Design the shaft that carries the disc of a robot's wet stone grinder. It transmits 4 N m, 8 at peak, at 4,500 rpm. Need: 200 a year.

Places in mm from the face that the disc's backing flange seats on, forwards positive:
- Backing flange, 0 to 15: bore 22.23, with a keyway 6 wide.
- Disc, 15 to 23: bore 22.23. Flange nut M14, 23 to 30.
- Seal lip on a diameter of 30, from -8 to -1.
- Nose bearing, bore 20, from -26 to -14; it is pushed on from the rear.
- Tail bearing, bore 17, from -65 to -55; it goes on last and must not creep off backwards.
- Belt pulley, -101 to -83: bore 12, with a keyway 4 wide.
- The tube round it has a bore of 29 between the bearings.

Discs are changed often, by hirers. Abrasive slurry reaches the front end.

Slurry, a seal lip and constant disc changes call for a hard surface that resists rust. I use 420 stainless, turned, hardened, and ground on its seats.

The diameters step down from the 30 mm collar to the rear, so each part slides on from its own end: 20.01 for the nose bearing against a 25 shoulder, 17.01 for the tail bearing, 12 for the pulley. Between the bearings the shaft is 19.6, so the nose bearing passes freely. A circlip groove of 16.2 holds the tail bearing.

One spigot of 22.2 centres both flange and disc. It ends 3 short of the disc's front, so the nut presses on the disc and not on the spigot. The M14 thread only clamps; a 6 mm key drives the flange.

The shaft ends 0.5 inside the pulley. An M4 screw in its end can therefore clamp the pulley against the 15 shoulder. In the 12 section 8 N m gives 24 MPa of shear before the keyway's effect.

CAD program (CadQuery, mm):

```python
"""Spindle. The backing flange seats at z = 119 (BACKING_Z), the brief's zero; +z is forwards."""

import math
import cadquery as cq

LEAD = 0.5
TIGHT = 0.01
SLIP = 0.03
PITCH = {4: 0.7}
DRILL_POINT = 140
BEARINGS = {"6003": (17, 35, 10), "6004": (20, 42, 12)}
KEYS = {4: (2.5, 1.8, 4), 6: (3.5, 2.8, 6)}  # DIN 6885 by width: depth in the shaft, in the hub, height

PULLEY_ROOM = 3
HEAD_BELT_FACE = 15 + PULLEY_ROOM
HEAD_PULLEY_Z = 18
QUILL_BACK = 52
QUILL_END = 118
QUILL_WAY = 29
NOSE_BEARING, NOSE_Z, TAIL_BEARING, TAIL_Z, NOSE_SEAL = "6004", 93, "6003", 54, (30, 45, 7)
NOSE_END, TAIL_END = NOSE_Z + BEARINGS[NOSE_BEARING][2], TAIL_Z + BEARINGS[TAIL_BEARING][2]
SHAFT_CLIP = {"groove": 16.2, "slot": 1.1}  # DIN 471, 17
BACKING_Z = 119
BACKING = 15
DISC = 8
DISC_BORE = 22.23
DISC_NUT = (44, 7)
DISC_Z = BACKING_Z + BACKING
SPINDLE_STEPS = [(12, HEAD_PULLEY_Z + HEAD_BELT_FACE), (15, QUILL_BACK - 2), (17 + TIGHT, TAIL_END), (19.6, NOSE_Z), (20 + TIGHT, NOSE_END), (25, QUILL_END - NOSE_SEAL[2] - 1), (NOSE_SEAL[0], BACKING_Z),
                 (DISC_BORE - SLIP, DISC_Z + DISC - 3), (11, DISC_Z + DISC), (14, DISC_Z + DISC + DISC_NUT[1])]
SPINDLE_BACK = HEAD_PULLEY_Z + 0.5
SPINDLE_KEY = (4, 14, HEAD_PULLEY_Z + HEAD_BELT_FACE / 2)
FLANGE_KEY = (6, 10, BACKING_Z + BACKING / 2)
SPINDLE_TAP = (4, 11)  # thread, depth


def shaft_profile(start, steps):
    """Corners (r, z) of a stepped shaft; every step that looks outwards has its lead-in."""
    corners, z0 = [], start
    for k, (d, z1) in enumerate(steps):
        r, before, after = d / 2, steps[k - 1][0] / 2 if k else 0, steps[k + 1][0] / 2 if k + 1 < len(steps) else 0
        c0, c1 = (LEAD if rise > 2 * LEAD else rise for rise in (r - before, r - after))
        corners += [(r - c0, z0), (r, z0 + c0)] if before < r else [(r, z0)]
        corners += [(r, z1 - c1), (r - c1, z1)] if after < r else [(r, z1)]
        z0 = z1
    return [corner for k, corner in enumerate(corners) if not k or math.dist(corner, corners[k - 1]) > 1e-6]


def key_face(key, d):
    """Floor of a shaft's keyway (width, length, middle), which looks along +x; u runs along the shaft."""
    return cq.Plane((d / 2 - KEYS[key[0]][0], 0, key[2]), (0, 0, 1), (1, 0, 0))


SPINDLE_KEYS = [(SPINDLE_KEY, SPINDLE_STEPS[0][0]), (FLANGE_KEY, SPINDLE_STEPS[-3][0])]

spindle = (
    cq.Workplane("XZ")
    .polyline([(0, SPINDLE_BACK), *shaft_profile(SPINDLE_BACK, SPINDLE_STEPS), (0, SPINDLE_STEPS[-1][1])])
    .close()
    .revolve(360, (0, 0, 0), (0, 1, 0))
)

# Circlip groove
spindle = spindle.cut(
    cq.Workplane("XY", origin=(0, 0, TAIL_Z - SHAFT_CLIP["slot"]))
    .circle(QUILL_WAY / 2)
    .circle(SHAFT_CLIP["groove"] / 2)
    .extrude(SHAFT_CLIP["slot"])
)

# Keyways
for key, d in SPINDLE_KEYS:
    spindle = spindle.cut(cq.Workplane(key_face(key, d)).slot2D(key[1], key[0]).extrude(5))

# Tapped hole in the back end
thread, depth = SPINDLE_TAP
drill_r = (thread - PITCH[thread]) / 2
drill_depth = depth + 3 * PITCH[thread]
point = drill_r / math.tan(math.radians(DRILL_POINT / 2))
spindle = spindle.cut(
    cq.Workplane("XZ", origin=(0, 0, SPINDLE_BACK))
    .polyline([(0, 0), (thread / 2, 0), (thread / 2, depth), (drill_r, depth), (drill_r, drill_depth), (0, drill_depth + point)])
    .close()
    .revolve(360, (0, 0, 0), (0, 1, 0))
)

result = spindle
```
